Mounts an ultrasonic sensor behind the curved plastic skin of a small robot.

- Datum: a point on the skin's outside, midway between the sensor's two heads.
- Skin: ABS, 3 mm thick, a slightly tapering cone of about 203 mm outside radius. It has two 16.5 mm holes, 30 mm apart on a level line. No screw may show outside.
- Sensor: two heads 16 mm across, reaching 13.7 mm forward from a circuit board of 50 x 22 mm. The head faces should lie 1.3 mm below the datum, which brings their outer edges flush with the curved skin. The board takes two 2.9 mm tapping screws, 7 mm above and below the middle.
- Room: a notch 60 mm wide in the chassis plate behind the skin.
- Load: a tug of about 20 N on the sensor's plug during service.
- Four positions on each robot, 1,200 a year.

With no screw allowed outside, the holder is bonded to the skin and the sensor is screwed to its back. ABS bonds well to an ABS skin, and routing it from plate needs no mould.

The flat back lies 15 mm behind the skin's outside, which puts the heads 1.3 mm below the datum. As the skin curves away, they lie about 0.75 mm below it at their middles and flush with it at their outer edges. The front is a plain cylinder of about 200 mm radius. Over this small patch the cone departs from it by about 0.01 mm, far less than the 0.15 mm left for adhesive, so the same block fits all four positions.

It is 56 mm wide, to pass the notch, and 25 mm high. The 16.5 mm holes match those in the skin, so pins through both can locate the block while it sets. About 960 mm² of bond remains, loaded to 0.02 MPa on average by a 20 N tug. The 2.3 mm pilot holes go right through, at least 11 mm deep at the screws.

CAD program (FreeCAD, mm):

```python
"""Skirt sonar holder. The origin is the datum on the skin's outside; z points out of the skin, y up along it."""

import math
import FreeCAD as App
import Part
from FreeCAD import Vector

SIDES = (1, -1)  # the robot's left, then its right
WALL, BOND = 3, 0.15
HEM_Z = 25
HEM_R = 208
SKIRT_TOP = 168
SKIRT_TOP_R = 195
SKIRT_LEAN = (HEM_R - SKIRT_TOP_R) / (SKIRT_TOP - HEM_Z)
SONAR_Z = 78
SONAR_PITCH = 30
SONAR_HOLE = 16.5
HOLDER_BACK, HOLDER_H, SONAR_SCREWS = 15, 25, [(0, 7), (0, -7)]


def drill(shape, spots, d, depth):
    """Holes in the open part, down from each place."""
    return shape.cut([Part.makeCylinder(d / 2, depth, Vector(x, y, -depth)) for x, y in spots])


def skirt_r(z):
    return HEM_R - SKIRT_LEAN * (z - HEM_Z)


def seat_plan(radius, half):
    """A block seen from above, from its flat back to the shell's inside; the skin is at z = 0."""
    inside = radius - WALL - BOND
    end = math.sqrt(inside ** 2 - half ** 2) - radius
    right, left = Vector(half, 0, end), Vector(-half, 0, end)
    arc = Part.Arc(right, Vector(0, 0, inside - radius), left).toShape()
    back = Part.makePolygon([left, Vector(-half, 0, -HOLDER_BACK), Vector(half, 0, -HOLDER_BACK), right])
    return Part.Face(Part.Wire([arc] + back.Edges))


HOLDER = (skirt_r(SONAR_Z), 28)  # shell's radius, half width

plan = seat_plan(*HOLDER).translated(Vector(0, -HOLDER_H / 2, 0))
holder = plan.extrude(Vector(0, HOLDER_H, 0))
holder = drill(holder, [(i * SONAR_PITCH / 2, 0) for i in SIDES], SONAR_HOLE, HOLDER_BACK)
holder = drill(holder, SONAR_SCREWS, 2.3, HOLDER_BACK)

result = holder
Part.show(result)
```
